A pool cleaner slides on this pad, which also lets grit in to the suction mouth. Datum: floor at Z 0, Z on the disc's axis, X forward; mm.
- It must not mark vinyl, and must pass 7 mm stones from all round.
- It is held by the sole above it: underside at Z 7, rising to Z 9 inside radius 54.9; edge at radius 69, with a rebate on top at Z 8.2 that runs in to radius 66.5.
- The disc's underside is at Z 10 and must stay clear.
- The sole's mouth, 84 x 56 centred at X -3 with a front extension for a baffle, stays open.
- Four screw heads reach down to Z 5.2, on radius 46.5 at 67.5, 112.5, 247.5 and 292.5 degrees. A cap 10.1 across, with a bead 0.6 proud at 3 from its outer end, covers each. Above each head a round well of the sole, 11 across, comes down to Z 7.7.
- On the deck it carries 13 N.
- Chlorinated water, sun. 50,000 a year are needed.

Stones of 7 mm and a sole at Z 7 settle the height: the channels run the full 7 mm up to the sole, which is their roof. Eight of them, 16 mm wide at the top and 18 at the floor, leave eight blocks to slide on.

TPU of Shore 80 A is soft enough for vinyl and firm enough to carry the cleaner. It must be a polyether grade, stabilised against sunlight and chlorine, for polyester TPU breaks down in water. Solid blocks would be thick lumps that cool slowly in the mould, so they are hollow, with 2.5 mm under them and a 3 mm vent in each.

Softness does the fastening too. A lip reaches 2.4 mm in over the sole's edge and stretches by under 4 percent to go on. It ends at Z 9.5, half a millimetre below the disc.

A 2 mm web joins the blocks across the centre. The cap seats hang from it and end at Z 3, so the caps never touch the floor. Each has a 10 mm hole, 3 mm deep, with a wider recess behind it for the cap's bead and the sole's well.

It is injection moulded, and the lip is stripped off the core.

The model, in build123d:

```python
"""Foot pad. Eight hollow blocks between a centre web and an outer band, whose lip is stretched into the sole's rebate."""

import math
from build123d import *

WALL = 2.5
DRAFT = 0.6
LEG_FRONT = 49.3
SCREW_R = 46.5
SCREW_ANGLES = (67.5, 112.5, 247.5, 292.5)
NECK_R = 57.5
SOLE_R = 69
SOLE_RIM_T = 1.2
MOUTH, MOUTH_X, MOUTH_PLAY = (84, 56), -3, 0.5
VENT_D, VENT_R = 3, 60.5
PAD_R, PAD_LIP, PAD_WEB, BLOCK_R, CHANNELS, CHANNEL_W, CHANNEL_H = 71.5, 2.4, 2, 53, 8, 16, 7
CAP_Z = 3
CAP_D = 10
CAP_BEAD = 0.6
CAP_BEAD_Z = 3
BAFFLE_HALF = 21.7
BAFFLE_FRONT = LEG_FRONT - WALL
EAR_HALF = (7, 2.8)


def sin(degrees):
    return math.sin(math.radians(degrees))


def cos(degrees):
    return math.cos(math.radians(degrees))


def tan(degrees):
    return math.tan(math.radians(degrees))


SLOPE = tan(DRAFT)
STANDING = (Align.CENTER, Align.CENTER, Align.MIN)
SOLE_SCREWS = [(SCREW_R * cos(a), SCREW_R * sin(a)) for a in SCREW_ANGLES]
SOLE_Z = CHANNEL_H + PAD_WEB
SOLE_STEP_R = NECK_R - WALL - 0.1


def outline(points):
    """A face through these corners; a third number rounds that corner."""
    with BuildSketch() as sketch:
        with BuildLine():
            Polyline([p[:2] for p in points], close=True)
        make_face()
        for x, y, radius in (p for p in points if len(p) == 3):
            fillet(sketch.vertices().sort_by_distance((x, y, 0))[0], radius)
    face = sketch.face()
    return face if face.normal_at().Z > 0 else -face


def prism(points, plane=Plane.XZ, half=100):
    """An outline drawn out to both sides of its plane."""
    with BuildPart() as part:
        extrude(plane * outline(points), half, both=True)
    return part.part


def turned(points):
    """An outline of radii and heights, revolved about Z."""
    with BuildPart() as part:
        revolve(Plane.XZ * outline(points), Axis.Z)
    return part.part


def mouth(ear_end):
    """The intake through pad and sole. The baffle and the hammer come out by it, with only the baffle's screw undone."""
    front = BAFFLE_FRONT + MOUTH_PLAY
    half = [(x, -y - MOUTH_PLAY) for x, y in ((0, BAFFLE_HALF), (front, BAFFLE_HALF), (front, EAR_HALF[0]), (ear_end, EAR_HALF[1]))]
    with BuildSketch() as sketch:
        with Locations((MOUTH_X, 0)):
            SlotOverall(*MOUTH)
        add(outline([*half, *[(x, -y) for x, y in reversed(half)]]))
    return sketch.sketch


def pad_hollows():
    """The insides of the traction blocks, and the recesses for the sole's wells and the caps' beads."""
    bead = CAP_Z + CAP_BEAD_Z
    with BuildPart() as hollows:
        with BuildSketch(Plane.XY.offset(CHANNEL_H)):
            Circle(SOLE_R - 0.7)
            Circle(BLOCK_R + WALL - 0.3, mode=Mode.SUBTRACT)
            with PolarLocations(PAD_R - 10, CHANNELS):
                Rectangle(40, CHANNEL_W + 2 * WALL + 1, mode=Mode.SUBTRACT)
        extrude(amount=WALL - CHANNEL_H, taper=3)
        with Locations([(x, y, bead) for x, y in SOLE_SCREWS]):
            Cone(CAP_D / 2 + CAP_BEAD + 0.1, CAP_D / 2 + CAP_BEAD + 0.2, SOLE_Z - bead, align=STANDING)
    return hollows.part


top, rim = CHANNEL_H + WALL, CHANNEL_H + SOLE_RIM_T
with BuildPart() as pad:
    add(turned([(0, CHANNEL_H), (BLOCK_R - 1, CHANNEL_H), (BLOCK_R, 0, 1), (PAD_R - 1, 0, 2), (PAD_R, CHANNEL_H), (PAD_R - 0.1, top - 0.3, 1),
                (SOLE_R - PAD_LIP + 0.1, top), (SOLE_R - PAD_LIP, rim), (SOLE_R, rim), (SOLE_R, CHANNEL_H),
                (SOLE_STEP_R - 0.1, CHANNEL_H), (SOLE_STEP_R - 0.2, SOLE_Z), (0, SOLE_Z)]))
    # channels between the traction blocks let water, sand and grit in from under the disc
    channel = [(-CHANNEL_W / 2 - 1, 0), (CHANNEL_W / 2 + 1, 0), (CHANNEL_W / 2, CHANNEL_H), (-CHANNEL_W / 2, CHANNEL_H)]
    with PolarLocations(PAD_R - 10, CHANNELS):
        add(prism(channel, Plane.YZ, 20), mode=Mode.SUBTRACT)
    extrude(Pos(0, 0, CHANNEL_H) * mouth(NECK_R), PAD_WEB, dir=(0, 0, 1), mode=Mode.SUBTRACT)
    with Locations([(x, y, CAP_Z) for x, y in SOLE_SCREWS]):
        Cone(CAP_D / 2 + WALL, CAP_D / 2 + WALL + 0.3, SOLE_Z - CAP_Z, align=STANDING)
        Cone(CAP_D / 2, CAP_D / 2 - CAP_BEAD_Z * SLOPE, CAP_BEAD_Z, align=STANDING, mode=Mode.SUBTRACT)
    add(pad_hollows(), mode=Mode.SUBTRACT)
    with PolarLocations(VENT_R, CHANNELS, 180 / CHANNELS):
        Cylinder(VENT_D / 2, WALL, align=STANDING, mode=Mode.SUBTRACT)

result = pad.part
```
